Design the anticlockwise propeller (seen from above) for a small indoor racing quadcopter, to give 0.44 N of lift at 35,000 rpm. Heights run up from the lower end of a plain 1.495 mm shaft: the shaft is free for 2.1 mm, then comes a 3.2 mm rotor hub, and from 2.8 to 7.1 mm the 11 mm motor bell, which turns with the propeller and needs cooling air through its lower end. Outside, a guard ring of 44.6 mm bore begins at 4.4 mm and the tips must pass below it, while a battery's flat top lies at 1.2 mm from 18.1 mm off the axis outward, and over the battery the ring's wall comes down to that top, so that there the tips must turn inside its bore; the motor gives up to 3.0 mN m, pilots change propellers by hand without tools, walls and damp are normal, and 100,000 are needed a year.

Battery and guard leave a narrow band for the tips, so the blades stand beside the motor. The hub is a cup, about 13 mm across, round the bell.

Nylon is moulded because it fills thin blades and bends in a knock. Four blades, 40.8 mm across the tips, fall from about 47 degrees at the hub to 16 at the tip. None overlaps the next in plan, so a plain two-part mould opens. They thin from 1.0 to 0.7 mm, with 0.5 mm at the edges, measured upright, so that the melt reaches them; across the steep blade beside the hub that leaves only about 0.3 mm at the trailing edge. At full speed a blade of about 0.09 g pulls with some 15 N, or 2.5 MPa at its root.

A 3.6 mm boss grips the shaft. Its bore is 1.425 mm, give or take 0.035 mm, so as moulded it is at least 0.035 mm tight, which leaves some grip when the nylon swells in damp air. I expect about 33 N to fit it, still to be tested. A chamfer starts the shaft, and two 2 mm holes in the hub's floor pass the cooling air.

The model, in build123d:

```python
"""Propeller CCW. The shaft's lower end, from which the brief counts heights, is at z = 6.6."""

import functools
import math
from build123d import *

LEAD_IN = 0.3
UP = (Align.CENTER, Align.CENTER, Align.MIN)
BLADE = [(6.1, 15, 13.3, -37, 7.5, 1.0), (9, 21, 13.1, -28, 7.7, 0.9), (12, 19.5, 12.5, -21, 8.0, 0.85),
         (15, 15.5, 11.7, -15, 8.4, 0.8), (18, 10, 10.9, -9, 9.0, 0.75), (20.4, 5, 10.5, -5, 9.5, 0.7)]
BLADES, CAMBER, BLADE_EDGE, BLADE_NOSE = 4, 0.06, 0.5, 0.2
HUB_D, HUB_BORE, HUB_Z, HUB_TOP, HUB_FLOOR, HUB_DRAFT = 13.2, 11.1, 7.1, 13.7, 1, 1
HUB_BOSS_D, HUB_HOLE_D, HUB_HOLE_PCD = 3.6, 2, 7.4  # hub floor
PROP_GRIP = 0.07
CAP_Z = 9.4
CAP_HUB_Z = 8.7
SHAFT_D = 1.5
SHAFT_PLAY = 0.005
SHAFT_Z = 6.6


def rod(d, z0, z1, mode=Mode.ADD):
    """A cylinder on the z axis of each current location."""
    with Locations((0, 0, z0)):
        Cylinder(d / 2, z1 - z0, align=UP, mode=mode)


def polar(r, angle, z=0):
    return Vector(r * math.cos(math.radians(angle)), r * math.sin(math.radians(angle)), z)


def blade_line(row):
    """A blade's camber line: leading edge, trailing edge, its middle, and the normal there."""
    r, lead_angle, lead_z, trail_angle, trail_z, _ = row
    lead, trail = polar(r, lead_angle, lead_z), polar(r, trail_angle, trail_z)
    chord = lead - trail
    normal = chord.cross(Vector(0, 0, 1)).cross(chord).normalized()
    return lead, trail, (lead + trail) / 2 + normal * (CAMBER * chord.length), normal


def blade_section(row):
    """A cambered section with a rounded leading edge."""
    lead, trail, middle, normal = blade_line(row)
    half, thick = Vector(0, 0, BLADE_EDGE / 2), normal * (row[5] / 2)
    front = lead + Vector(trail.X - lead.X, trail.Y - lead.Y).normalized() * BLADE_NOSE
    return Face(Wire([Edge.make_three_point_arc(front - half, lead, front + half), Edge.make_three_point_arc(front + half, middle + thick, trail + half),
                      Edge.make_line(trail + half, trail - half), Edge.make_three_point_arc(trail - half, middle - thick, front - half)]))


def under_blade():
    """What lies under one blade's camber line, outside the hub's narrow cone; its flanks lean 3 degrees."""
    def section(row):
        lead, trail, middle, _ = blade_line(row)
        out, floor = Vector(lead.X - trail.X, lead.Y - trail.Y).normalized(), HUB_Z - 1
        a, b = lead + out * 0.1, trail - out * 0.1
        foot = lambda p, way: Vector(p.X, p.Y, floor) + out * (way * (p.Z - floor) * math.tan(math.radians(3)))
        corners = [b, foot(b, -1), foot(a, 1), a]
        return Face(Wire([Edge.make_three_point_arc(a, middle, b), *(Edge.make_line(p, q) for p, q in zip(corners, corners[1:]))]))
    with BuildPart() as ramp:
        loft([section(row) for row in (*BLADE[:-1], (BLADE[-1][0] + 0.1, *BLADE[-1][1:]))])
        with BuildSketch(Plane.XY.offset(HUB_TOP + 1)):
            Circle(HUB_D / 2 - 0.02)
        extrude(amount=HUB_Z - HUB_TOP - 3, taper=HUB_DRAFT, mode=Mode.SUBTRACT)
    return ramp.part


@functools.cache
def make_propeller_ccw():
    with BuildPart() as blade:
        loft([blade_section(row) for row in BLADE])
    with BuildPart() as propeller:
        # the hub widens downward, but narrows under the blades
        with BuildSketch(Plane.XY.offset(HUB_TOP)):
            Circle(HUB_D / 2)
        extrude(amount=HUB_Z - HUB_TOP, taper=-HUB_DRAFT)
        ramp = under_blade()
        with PolarLocations(0, BLADES):
            add(ramp, mode=Mode.SUBTRACT)
            add(blade.part)
        with BuildSketch(Plane.XY.offset(HUB_Z + HUB_FLOOR)):
            Circle(HUB_BORE / 2)
        extrude(amount=HUB_TOP - HUB_Z, taper=-HUB_DRAFT, mode=Mode.SUBTRACT)
        rod(HUB_BOSS_D, SHAFT_Z, CAP_HUB_Z)
        rod(SHAFT_D - SHAFT_PLAY - PROP_GRIP, SHAFT_Z, CAP_HUB_Z, Mode.SUBTRACT)
        chamfer(propeller.edges().filter_by(GeomType.CIRCLE).filter_by(lambda e: e.radius < 1).sort_by(Axis.Z)[-1], LEAD_IN)
        with PolarLocations(HUB_HOLE_PCD / 2, 2):
            rod(HUB_HOLE_D, HUB_Z, CAP_Z, Mode.SUBTRACT)
    return propeller.part


result = make_propeller_ccw()
```
